A robot that swivels a full turn needs a stop that gives way once and then holds: this tongue is welded to a 64 mm hub that turns on a fixed pivot. From the pivot, with y toward the robot's rear, the swivel axis lies at x −48, y 372; a pin with a 30 mm round tip circles it at 268 mm radius and pushes the tongue with 39 kN, or up to 100 kN in a runaway, against one of two upright faces, square to x, at x −86 and x 45.6, flat from y 88 to 131. Between them a floor lies 1 mm under the tongue, and a wall at y 141 that its tip must clear. The tongue should point 126° from the x axis at one end of its swing and 78° at the other. The faces reach up to 20 mm above the tongue's underside and the pin comes down to 22.5 mm above it, so the tongue must bridge the two heights; 400 a year, with no cover over it.

Pin and stop face work at different heights, so the tongue has to be thick: 38.1 mm plate gives the face 20 mm of contact and the pin 15.6 mm. S355 plate welds well to the hub and needs only a plasma-cut outline.

The head is 44 mm wide at 116 mm from the pivot. In front of that line its two flanks are cut at different angles, so that each lies flat on its own stop face at 126° and at 78°. Behind it, facets sloping at 19° meet the pin. Pin and stop face thus press on the head from opposite sides at nearly the same distance from the pivot, and squeeze it more than they bend the tongue. They also twist it, for the head tips onto the top edge of the stop face, up to 18 mm below the pin's push. That is 0.7 kN m at 39 kN, or 82 MPa of shear in the neck, and 1.8 kN m at 100 kN, or 210 MPa, where this plate starts to yield at 200. After a runaway the tongue must be checked for twist, and replaced if it has taken any.

The neck narrows to 32 mm so the pin's tip can come in behind the head, then the plate widens toward the hub. Its end is cut to the hub's 64 mm round for the weld.

The model, in CadQuery:

```python
"""Stop tongue. The pivot's axis is Z and the underside is z = 0; X runs along the tongue to its tip, not along the brief's x axis."""

import math
import cadquery as cq


def polar(radius, angle):
    return radius * math.cos(math.radians(angle)), radius * math.sin(math.radians(angle))


STOP_ENDS = (126, 78)
TONGUE_T = 38.1
TONGUE_LENGTH = 116
TONGUE_HEAD = 44
TONGUE_REACH = 137
TONGUE_ROOT = (15, 26)
STOP_HUB_D = 64


def tongue_flank(side, aim):
    """One flank, from the hub to the tip: its rear facet meets the pin, and its front facet lies flat on the stop face."""
    corner = cq.Vector(TONGUE_LENGTH, side * TONGUE_HEAD / 2)
    neck = corner - cq.Vector(*polar(18, side * 19))
    tip = corner + cq.Vector(1, math.tan(math.radians(90 - aim))) * (TONGUE_REACH - TONGUE_LENGTH)
    return [(TONGUE_ROOT[0], side * TONGUE_ROOT[1]), (neck.x - 6, neck.y), (neck.x, neck.y), (corner.x, corner.y), (tip.x, tip.y)]


points = tongue_flank(-1, STOP_ENDS[1]) + tongue_flank(1, STOP_ENDS[0])[::-1]
t = TONGUE_T

plate = (
    cq.Workplane("XY")
    .polyline(points)
    .close()
    .extrude(t)
    # neck corners
    .edges("|Z")
    .filter(lambda e: 90 < e.Center().x < 100)
    .fillet(10)
    # tip corners
    .edges("|Z and >X")
    .fillet(3)
)

hub = cq.Workplane("XY").circle(STOP_HUB_D / 2).extrude(t)

result = plate.cut(hub)
```
